Behind the impeller of a small water-jet pod the water comes out swirling. This part has to straighten it and send it aft as one jet: 15 L/s, with about 100 N of thrust at rest. The swirl carries 1.0 N m.

Datum is the aft face of the pod's duct, on its axis. The duct is 80 mm outside, with a recess 73 mm in diameter and 8 mm deep, chamfered by 0.5 mm at its mouth. It has M3 threads 33 mm above the axis and 29 mm to each side, and an M3 set screw through its belly, 3.5 mm inside the face. The impeller's hub, 45.6 mm across, stands out 2 mm; three screw heads on it stand out 3 mm more, 11 mm from the axis.

End within 50 mm of the face, and go no lower than the duct. A 12 mm probe must not reach the blades. Fresh water, sun, stones. 400 a year.

15 L/s and 100 N ask for a jet of about 6.6 m/s, so the outlet is 54 mm in diameter: 2,290 mm².

Behind the hub stands a tail cone, hollow in front for the screw heads. At its widest, 46.6 mm, it leaves a ring 11.6 mm high, which stops the probe. That ring's area is 2,120 mm², of which the vanes take 100. The 2,020 mm² left are somewhat less than the outlet's, so the water slows from 7.4 to 6.6 m/s while the cone closes.

Five vanes carry the cone and take out the swirl: 1.0 N m at a radius of 29 mm is 7 N on each.

400 a year pays for a mould, and ASA stands the sun. The two halves draw along the axis and part at the cone's widest line, where the vanes step off it by 1.3 mm. The vanes thicken from 1.6 to 2.6 mm toward the outlet, which gives them draft.

A 7.5 mm spigot centres the part. Two lugs take the screws, and a hole drilled in the belly takes the set screw. The part ends 48 mm behind the duct.

CAD program (build123d, mm):

```python
"""Nozzle. z runs forward along the axis from the duct's aft face, x up."""

import math
from build123d import *

PORT, STARBOARD = 1, -1
SIDES = (PORT, STARBOARD)
DUCT_L = 68
DUCT_R = 40
REGISTER_R = 36.5
WEB_Y = 29
EAR, EAR_T, SPIGOT, PEG_IN = (33, WEB_Y), 4, 7.5, 3.5
SHELL_R, SHELL_WALL = 39.2, 2.5  # outer radius at the duct; wall at the outlet and of the tail cone
NOZZLE_L, JET_R, VANES, TAIL_Z = 48, 27, 5, (-3, -14, -46)
TAIL_R = 23.3  # leaves 11.6 to the wall, so that a 12 mm probe does not get through to the blades
VANE, VANE_STEP = ((-NOZZLE_L, 2.6), (-6, 1.6)), 1.3  # z and thickness at both ends; the vanes step off the tail cone at its widest line
VANE_NOSE_R, VANE_ROOT_R, EAR_ROOT_R, SPIGOT_ROOT_R = 0.6, 1, 1.2, 0.6
HUB_R = 22
THROAT_R = 35  # bore at the duct


def tan(degrees):
    return math.tan(math.radians(degrees))


def at_level(z):
    return lambda edge: all(abs((edge @ t).Z - z) < 0.01 for t in (0, 0.5, 1))


def turned(*points):
    """A solid of revolution about z through (radius, z) points."""
    with BuildPart() as piece:
        with BuildSketch(Plane.XZ):
            with BuildLine():
                Polyline(*points, close=True)
            make_face()
        revolve(axis=Axis.Z)
    return piece.part


EARS = [(EAR[0], side * EAR[1]) for side in SIDES]
PEGS = [Pos(-DUCT_R, 0, z) * Rot(0, -90, 0) for z in (PEG_IN, DUCT_L - PEG_IN)]


def drafted_slot(length, *levels):
    """A slot with that length between its centres, through (z, width) levels."""
    with BuildPart() as slot:
        for z, width in levels:
            with BuildSketch(Plane.XY.offset(z)):
                SlotCenterToCenter(length, width)
        loft(ruled=True)
    return slot.part


def ears(z0, z1):
    """Two lugs for the screws, drafted from z0 toward z1."""
    with BuildPart() as lugs:
        for x, y in EARS:
            with Locations(Pos(0.93 * x, 0.93 * y) * Rot(0, 0, math.degrees(math.atan2(y, x)))):
                add(drafted_slot(0.14 * math.hypot(x, y), (z0, 9), (z1, 8.8)))
        with Locations((0, 0, z0)):
            Cylinder(THROAT_R + 2, 2 * EAR_T, mode=Mode.SUBTRACT)
    return lugs.part


def spigot(z, way):
    """Locates a moulding in the duct's register, from its inner rim at the tip to its shoulder at z."""
    outer, tip = REGISTER_R - 0.1, z + way * SPIGOT
    return [(THROAT_R + 0.13, tip), (outer - 0.5, tip), (outer - 0.12, tip - way * 0.4), (outer, z), (SHELL_R, z)]


def jet_room():
    """The cone from a step round the tail's widest line to the outlet: the vanes end on it, and the mould parts along it."""
    return turned((0, TAIL_Z[1]), (TAIL_R + VANE_STEP, TAIL_Z[1]), (JET_R, -NOZZLE_L), (0, -NOZZLE_L))


def nozzle_moulding():
    """Narrows the jet; its vanes take the swirl out and carry the tail cone."""
    (front, widest, tip), lean, throat = TAIL_Z, (-tan(1), -1), (THROAT_R - 0.1, -12)
    rim, tail_rim = spigot(0, 1), (HUB_R + 0.8, front)
    with BuildPart(mode=Mode.PRIVATE) as vane:
        with BuildSketch(Plane.YZ) as blade:
            Polygon(*[(side * thick / 2, z) for side in SIDES for z, thick in VANE[::side]], align=None)
            fillet(blade.vertices().group_by(Axis.Y)[-1], VANE_NOSE_R)
        extrude(amount=DUCT_R)
        add(turned((HUB_R - 1, 0), (THROAT_R + 1, 0), (THROAT_R + 0.5, -24), (JET_R + 1, -NOZZLE_L), (HUB_R - 1, -NOZZLE_L)), mode=Mode.INTERSECT)
    with BuildPart() as nozzle:
        with BuildSketch(Plane.YZ) as section:
            with BuildLine():
                Polyline(throat, *rim)
                TangentArc((SHELL_R, 0), (JET_R + SHELL_WALL, -NOZZLE_L), tangent=lean)
                TangentArc(throat, (JET_R, -NOZZLE_L), tangent=Vector(throat) - Vector(rim[0]))
                Line((JET_R, -NOZZLE_L), (JET_R + SHELL_WALL, -NOZZLE_L))
            make_face()
            fillet(section.vertices().sort_by_distance(Vector(rim[-2]))[0], SPIGOT_ROOT_R)
            with BuildLine():
                Polyline((TAIL_R, widest), tail_rim, (0, front), (0, -NOZZLE_L), (HUB_R, -NOZZLE_L))
                TangentArc((TAIL_R, widest), (HUB_R, -NOZZLE_L), tangent=Vector(TAIL_R, widest) - Vector(tail_rim))
            make_face()
        revolve(axis=Axis.Z)
        with PolarLocations(0, VANES):
            add(vane.part)
        fillet(nozzle.edges(Select.NEW).filter_by(at_level(-NOZZLE_L), reverse=True), VANE_ROOT_R)
        add(jet_room(), mode=Mode.SUBTRACT)
        for radius, end, flat, mouth, mode in ((TAIL_R, tip, 6, [(0, widest)], Mode.ADD),
                                               (TAIL_R - SHELL_WALL, tip + SHELL_WALL, 4.5, [(HUB_R - 1, front), (0, front)], Mode.SUBTRACT)):
            with BuildSketch(Plane.YZ):
                with BuildLine():
                    TangentArc((radius, widest), (flat, end), tangent=lean)
                    Polyline((radius, widest), *mouth, (0, end), (flat, end))
                make_face()
            revolve(axis=Axis.Z, mode=mode)
        add(ears(0, -EAR_T))
        fillet(nozzle.edges(Select.NEW).filter_by(at_level(0), reverse=True), EAR_ROOT_R)
        with Locations(*EARS):
            Cylinder(3.4 / 2, 2 * EAR_T, mode=Mode.SUBTRACT)
    return nozzle.part


with BuildPart() as nozzle:
    add(nozzle_moulding())
    with Locations(PEGS[0]):
        Hole(3.2 / 2, 7)

result = nozzle.part
```
